Above the side window of a drinks kiosk, a strip of wall is still open. This part closes it and gives the glass its upper bonding face.

Datum: the booth's front left corner on the floor; y runs back, z up.

- Outer face flush with the corner post, which ends at y 155.
- The wall behind the window begins at y 1025; a 40 mm post stands inside at y 985–1025.
- A 40 mm head rail lies inside at z 1910–1950; the canopy rests at z 1950.
- The pane's top edge is at z 1747, directly behind this part. Its silicone bond needs at least 15 mm of height.
- The rail's and post's outer faces lie 2 mm inside the corner post's face.
- Indoors, wiped wet. 100 a year.

The neighbours set both ends and the top, so only the lower edge and the sheet are open. I put the lower edge at z 1727. That gives the silicone a 20 mm lap, 5 mm more than it needs, and costs little view.

The result is a plain rectangle, 870 × 223 mm. I cut it by laser from 2 mm DC01, because the posts stand back by 2 mm and the face must end flush. It is stitch welded to the head rail and the post from inside, then powder coated with the frame.

It has no holes and no folds. The rail stiffens the top and the bonded glass backs the lower edge, so a flange would add a bending step and get in the way of the pane.

The model, in OpenSCAD:

```openscad
// Side header, drawn flat about its middle: X runs to the booth's front, Y up, and z = 0 is the inner face.
// In the booth its middle stands at y 590, z 1838.5.

$fn = 96;

SKIN = 2;
CANOPY_Z = 1950;
FRONT = 95;
POST = 60;
PIER_Y = 1025;
WINDOW_TOP = 1727;
RAIL_Y = FRONT + POST;

w = PIER_Y - RAIL_Y;
h = CANOPY_Z - WINDOW_TOP;
t = SKIN;

translate([-w / 2, -h / 2, 0])
    cube([w, h, t]);
```
